This is the removable front of a 400 mm wide connector box on a robot's base; it leans 13° and also covers the box's underside, which is 172 mm deep. Measure from the middle of the box's top edge, right and down. Six M5 screws hold it at ±183, 24, 147 and 270 down. Three connectors need 35 × 82 mm openings centred at −140, 17 and 66, 118 down, each with four M4 screws, 32 × 103 mm apart. Five M20 fittings sit at (−47, 110), (−47, 54), (110, 92), (152, 92) and (152, 42). A circuit board hangs behind on six M3 standoffs at 0 and ±89, 198 and 270 down. M6 earth studs go at (−92, 40), inward, and (140, 170), outward. The box must shed water and let it drain. 1,500 a year.

Everything that plugs in sits on one sheet, so it can be wired on the bench and screwed on as a unit. DC01, 3 mm thick, is laser-cut with all large openings in one pass, then folded once and powder-coated.

The face is 400 mm wide and 300 mm high. Since it leans 13°, the floor is folded by 103° to lie level. It runs 140 mm back and leaves about 30 mm open before the box's rear wall, where water drains.

The M4 screws go in from outside, and their nuts are pressed into the sheet so that nobody has to hold them from behind: twelve holes of 5.4 mm. The standoffs and earth studs are pressed in too, in holes of 4.2 and 6 mm drilled in a jig, because these fasteners need closer holes than the 20.5 mm ones for the M20 necks. The coat is masked round the earth studs.

CAD program (build123d, mm):

```python
"""Connector panel."""

import math
from collections import namedtuple
from types import SimpleNamespace as Sizes
from build123d import *

FAR = Rot(180, 0, 0)
Drilled = namedtuple("Drilled", "place d depth tap tap_depth pitch ream", defaults=(0, 0, 0, 0))
CLEAR = {3: 3.4, 4: 4.5, 5: 5.5, 6: 6.6, 8: 9, 10: 11, 12: 13.5, 16: 17.5, 20: 22, 24: 25}  # ISO 273


def polar(r, angle):
    return r * math.cos(math.radians(angle)), r * math.sin(math.radians(angle))


def grid(xs, ys, z=0):
    return [Pos(x, y, z) for x in xs for y in ys]


def both(size):
    return -size, size


def on(frame, places, lift=0):
    return [frame * place * Pos(0, 0, lift) for place in places]


def plain(places, d, depth, ream=0):
    return [Drilled(place, d, depth, ream=ream) for place in places]


BOX = Sizes(thick=3, radius=3, wide=400, bottom=38, deep=108, lean=13, lip=26, panel=298, floor=140)
PANEL_SCREWS = grid(both(BOX.wide / 2 - 17), (-24, -147, -270))
HOUSING = Sizes(flange=(45, 113), body=(43, 93), high=29, cut=(35, 82), screws=grid(both(16), both(51.5)))  # heavy-duty connector, size 16 B
HOUSINGS = grid((17, 66, -140), [-118])  # motors A1 and A2, motors A3 to A6, tool
DATA_SOCKET, AIR_SOCKET, BLANKS = Pos(-47, -110), Pos(-47, -54), [Pos(110, -92), Pos(152, -92), Pos(152, -42)]
BOARD = Sizes(long=190, wide=84, thick=1.6, stand=10, screws=grid((-89, 0, 89), both(36)),
              channels={"A6": -68, "A5": -34, "A3": 0, "A2": 34, "A1": 68}, plug_row=22, cabinet=(78, -16))
EARTH_STUDS = [Pos(-92, -40, BOX.thick) * FAR, Pos(140, -170)]  # inward for the lead to the base, outward for the cabinet's earth conductor
CLINCH = {4: (5.4, 7.9, 2), 5: (6.4, 8.7, 2), 6: (8.7, 11, 4)}  # self-clinching nuts: hole, body, height
BOARD_AT = Pos(0, -234, BOX.thick - BOARD.stand) * Rot(0, 180, 0)


def outline(points, plane=Plane.XY):
    """A sketch through points; a third number rounds that corner."""
    with BuildSketch(plane) as sketch:
        with BuildLine():
            Polyline(*[p[:2] for p in points], close=True)
        make_face()
        for x, y, r in (p for p in points if len(p) > 2):
            fillet(sketch.vertices().sort_by_distance((x, y))[0], r)
    return sketch.sketch


def rod(d, z0, z1, place=Pos()):
    return place * Solid.make_cylinder(d / 2, z1 - z0, Plane.XY.offset(z0))


def drills(holes):
    """What drills, taps and reamers take out."""
    tools = []
    for h in holes:
        r = (h.ream or h.d) / 2
        mouth = [(h.tap / 2, 0.5), (h.tap / 2, -h.tap_depth), (r, -h.tap_depth)] if h.tap else [(r, 0.5)]
        points = [(0, 0.5), *mouth, (r, -h.depth), (0, -h.depth - 0.6 * r)]
        tools.append(h.place * Solid.revolve(Face(Wire.make_polygon([(x, 0, z) for x, z in points])), 360, Axis.Z))
    return tools


def strip(line, thick, radius, plane):
    """The section of a bent strip: line runs along one of its faces, and the metal lies to the left."""
    ways = [(Vector(b) - Vector(a)).normalized() for a, b in zip(line, line[1:])]
    near, far = [], []
    for point, a, b in zip(line, [ways[0], *ways], [*ways, ways[-1]]):
        other = Vector(point) + Vector(-a.Y - b.Y, a.X + b.X) * thick / (1 + a.dot(b))
        left, bent = a.cross(b).Z > 0, a.dot(b) < 0.9999
        near.append((*point, radius + thick * left)[:2 + bent])
        far.append((other.X, other.Y, radius + thick * (not left))[:2 + bent])
    return outline(near + far[::-1], plane)


def clinched(places, size, thick):
    """Holes for self-clinching nuts, which sit on the sheet's other face."""
    return plain(places, CLINCH[size][0], thick + 1)


def pierce(places, d, thick):
    """Holes that the laser cuts, in sheet that lies on the places."""
    add([rod(d, 0, thick, place) for place in places], mode=Mode.SUBTRACT)


STANDOFFS = [place * Pos(0, 0, -BOARD.stand) for place in on(BOARD_AT, BOARD.screws)]
PANEL_HOLES = [*clinched([p for place in HOUSINGS for p in on(place, HOUSING.screws, BOX.thick)], 4, BOX.thick), *plain([p * FAR for p in STANDOFFS], 4.2, BOX.thick + 1),
               *plain([p * FAR for p in EARTH_STUDS], 6, BOX.thick + 1)]

floor = Vector(polar(BOX.floor, BOX.lean - 90))
with BuildPart() as panel:
    extrude(strip([(floor.X - BOX.panel, floor.Y), (-BOX.panel, 0), (-2, 0)], BOX.thick, BOX.radius, Plane.YZ), BOX.wide / 2, both=True)
    with BuildSketch():
        with Locations(HOUSINGS):
            RectangleRounded(*HOUSING.cut, 2)
    extrude(amount=BOX.thick, mode=Mode.SUBTRACT)
    pierce([DATA_SOCKET, AIR_SOCKET, *BLANKS], 20.5, BOX.thick)
    pierce(PANEL_SCREWS, CLEAR[5], BOX.thick)
    add(drills(PANEL_HOLES), mode=Mode.SUBTRACT)

result = panel.part
```
